Fish must be kept out of a drum impeller's intake, and the intake must be parted from the outlet beside it; one panel does both. Datum is the drum's axis at the middle of the outlet's length, which is 3 mm from the drum's own middle. The panel fills a window in an ABS cage, 94.5 mm long, from 2.4 mm above the axis up to the outlet's rim at 18.4 mm, and it is fixed there for good. The outlet begins 0.5 mm in front of the axis. The blades sweep a radius of 12.9 mm, and the gap to them should be about 2 mm to limit leakage. Seven vanes at 12.2 mm pitch swing on front pins, 1.75 mm thick and 2 mm long, 16.55 mm above the axis. No opening over 8 mm. Seawater; 40,000 a year.

The cage is ABS, so the panel is an ABS injection moulding that can be welded into it. It is an arch 2.3 mm thick round the drum, 14.8 mm in inner radius, which leaves 1.9 mm to the blades.

At the top the arch thickens into a rail up to 18.4 mm. Its flat rear face is the front wall of the outlet, and its lower edge is the tongue that parts the two streams. Seven eyes in that face, 1.9 mm across and 2.3 mm deep, bear the vanes' front pins and trap them once the panel is in.

Ten slots at 8.9 mm pitch let water in. They are 6.7 mm wide at the rear and open with the draft to 7.0 mm at the outer face, so they stay under 8 mm, with ribs of 1.9 mm. Slots and eyes all run in one direction, so a plain two-part mould forms them.

The model, in FreeCAD:

```python
"""Grille. The upper intake. Its top rail is the tongue that parts intake from outlet, and it bears the vanes' front pins."""

import math

import FreeCAD as App
import Part
from FreeCAD import Vector

DRAFT = 0.5
OUTLET_TOP = 18.4
TONGUE = -0.5
PANEL_L = 94
SILL = 2.4
GRILLE_R, TONGUE_R, RAIL_EDGE, RAIL_FOOT = 17.1, 14.8, -6.4, -9
GRILLE_SLOTS, GRILLE_PITCH, GRILLE_W, GRILLE_LOW, GRILLE_HIGH = 10, 8.9, 6.9, 4, 14.5
VANES = 7
VANE_PITCH = 12.2
PIVOT_H = 16.55
EYE_D = 1.9
PIN_L = 2
VANE_PLACES = [(k - VANES // 2) * VANE_PITCH for k in range(VANES)]


def pivot_holes(start, length):
    return [
        Part.makeCylinder(EYE_D / 2, length, Vector(start, PIVOT_H, z), Vector(-1, 0, 0))
        for z in VANE_PLACES
    ]


def rectangle(x, y, height, length):
    h, w = height / 2, length / 2
    return Part.makePolygon([
        Vector(x, y - h, -w),
        Vector(x, y + h, -w),
        Vector(x, y + h, w),
        Vector(x, y - h, w),
        Vector(x, y - h, -w),
    ])


def drafted_block(y, height, length, draft):
    """Block from the rear face forward (-X) through the grille, narrowing by the draft angle."""
    inset = 2 * GRILLE_R * math.tan(math.radians(draft))
    rear = rectangle(TONGUE, y, height, length)
    front = rectangle(TONGUE - GRILLE_R, y, height - inset, length - inset)
    return Part.makeLoft([rear, front], True, True)


base = Vector(0, 0, -PANEL_L)

rail = Part.Face(Part.makePolygon([
    Vector(TONGUE, OUTLET_TOP, -PANEL_L),
    Vector(RAIL_EDGE, OUTLET_TOP - 0.1, -PANEL_L),
    Vector(RAIL_FOOT, GRILLE_HIGH - 0.4, -PANEL_L),
    Vector(TONGUE, GRILLE_HIGH - 0.4, -PANEL_L),
    Vector(TONGUE, OUTLET_TOP, -PANEL_L),
])).extrude(Vector(0, 0, 2 * PANEL_L))
rail = rail.makeFillet(1, [
    e for e in rail.Edges if all(abs(v.X - RAIL_EDGE) < 1e-6 for v in e.Vertexes)
])

grille = (
    Part.makeCylinder(GRILLE_R, 2 * PANEL_L, base)
    .fuse(rail)
    .cut(Part.makeCylinder(TONGUE_R, 2 * PANEL_L, base))
    .common(drafted_block(SILL - 0.13 + OUTLET_TOP / 2, OUTLET_TOP, PANEL_L, DRAFT))
    .removeSplitter()
)

slot = drafted_block((GRILLE_LOW + GRILLE_HIGH) / 2, GRILLE_HIGH - GRILLE_LOW, GRILLE_W - 0.2, -DRAFT)
for k in range(GRILLE_SLOTS):
    grille = grille.cut(slot.translated(Vector(0, 0, (k - (GRILLE_SLOTS - 1) / 2) * GRILLE_PITCH)))

result = grille.cut(pivot_holes(TONGUE, PIN_L + 0.3))
Part.show(result)
```
